The rotor of a small four-pole induction motor needs its iron core. Aluminium conductors will be die-cast into it under pressure and joined by a ring at each end, 32 mm inside and 60 outside.

- Stator: bore 62 mm, 112 long, 24 slots.
- Shaft: seat ground to 24.04 mm over the same 112 mm, against a 26 mm collar.
- 0.75 kW at about 1,400 rpm on 50 Hz; torque up to 9.4 Nm, either direction.
- Bearing seats and stator are concentric enough for a gap of a quarter of a millimetre.
- The motor should start smoothly from any position.
- We build 3,000 motors a year, one core in each.

Alternating flux would heat a solid core, so this one is a stack of 0.5 mm electrical steel, stamped and interlocked: 224 sheets for 112 mm. Its outside is ground to 61.5 mm, which gives the 0.25 mm gap that the bearings allow and keeps magnetising current low.

There are 18 slots against the stator's 24, so the teeth never all line up. Each slot also twists by 15° along the core, one stator slot pitch, which smooths starting. The slots widen outwards and leave teeth an even 5.3 mm wide, so the iron is evenly loaded.

The slots are closed. A bridge of about 0.8 mm at the rim holds the molten aluminium in, and is still thicker than the sheet, so it can be punched. Inside the slots, 8 mm of iron remains round the bore. The bore is 24 mm; its 0.04 mm press fit carries 9.4 Nm easily, so there is no keyway.

The part in FreeCAD (millimetres):

```python
"""Rotor core."""

from math import cos, pi, sin
import FreeCAD as App
import Part
from FreeCAD import Vector

CORE_LENGTH = 112
STATOR_BORE = 62
AIR_GAP = 0.25
ROTOR_SEAT = 24
SLOTS = 24
BARS, BAR_CENTRES, ROTOR_TOOTH, SKEW = 18, (21.2, 27.8), 5.3, 360 / SLOTS

ORIGIN, Z = Vector(0, 0, 0), Vector(0, 0, 1)


def ring(inside, outside, length):
    return Part.makeCylinder(outside / 2, length).cut(Part.makeCylinder(inside / 2, length))


def rotor_bars():
    """What fills the rotor's closed slots, between teeth of even width, skewed by one stator slot."""
    lean = pi / BARS
    (low, small), (high, large) = [(c, c * sin(lean) - ROTOR_TOOTH / 2) for c in BAR_CENTRES]
    foot, head = [(c - r * sin(lean), r * cos(lean)) for c, r in ((low, small), (high, large))]
    a, b = Vector(foot[0], foot[1], 0), Vector(foot[0], -foot[1], 0)
    c, d = Vector(head[0], -head[1], 0), Vector(head[0], head[1], 0)
    slot = Part.Wire([
        Part.Arc(a, Vector(low - small, 0, 0), b).toShape(),
        Part.LineSegment(b, c).toShape(),
        Part.Arc(c, Vector(high + large, 0, 0), d).toShape(),
        Part.LineSegment(d, a).toShape(),
    ])
    sections = [
        slot.rotated(ORIGIN, Z, SKEW * k / 2).translated(Vector(0, 0, CORE_LENGTH * k / 2))
        for k in range(3)
    ]
    bar = Part.makeLoft(sections, True, False, False, 8)
    return [bar.rotated(ORIGIN, Z, 360 * k / BARS) for k in range(BARS)]


core = ring(ROTOR_SEAT, STATOR_BORE - 2 * AIR_GAP, CORE_LENGTH)
core = core.cut(rotor_bars())

result = core
Part.show(result)
```
